- Seals a plastic cap on the open end of a cast housing, against dust and splashes (IP54).
- The housing's end is a cylinder, Ø151 outside and about Ø142 inside, cut off at a slant of 20°.
- The cap's seat lies parallel to that rim, 1.9 mm from it, and is about 3 mm wide. A skirt round it is Ø152.2 inside.
- Six M3 screws pull the cap onto its own posts, so this gap is fixed; it varies by a few tenths round the rim.
- The cap is thin and must not bulge between screws.
- It is opened for service and closed again with the same seal.
- 8,000 a year.

Since the posts fix the gap, the seal has to be soft and thick enough to follow it. Foam 3 mm thick is squeezed by just over a third, so a few tenths of error still leave it pressed, and it barely pushes on the cap. An O-ring would need a groove in the slanted rim and far more force.

A round tube cut at 20° has an oval end, so the gasket is an oval too: 75.8 mm half width one way, and 75.8 / cos 20° = 80.7 the other. Lying flat on the slant, it follows the rim all round. It is 3 to 3.2 mm wide, like the cap's seat, and stands 0.3 mm outside the housing, where the skirt keeps it in place.

Flat foam of one thickness is cut from sheet with a steel-rule die.

CAD program (CadQuery, mm):

```python
"""Large cap gasket."""

import math
import cadquery as cq

SLANT = 20  # of the rim under the cap
GASKET_T = 3
GASKET_W = 3
LARGE_R = 75.5

stretch, r = 1 / math.cos(math.radians(SLANT)), LARGE_R + 0.3

gasket = (
    cq.Workplane("XY")
    .ellipse(r * stretch, r)
    .ellipse((r - GASKET_W) * stretch, r - GASKET_W)
    .extrude(GASKET_T)
)

result = gasket
```
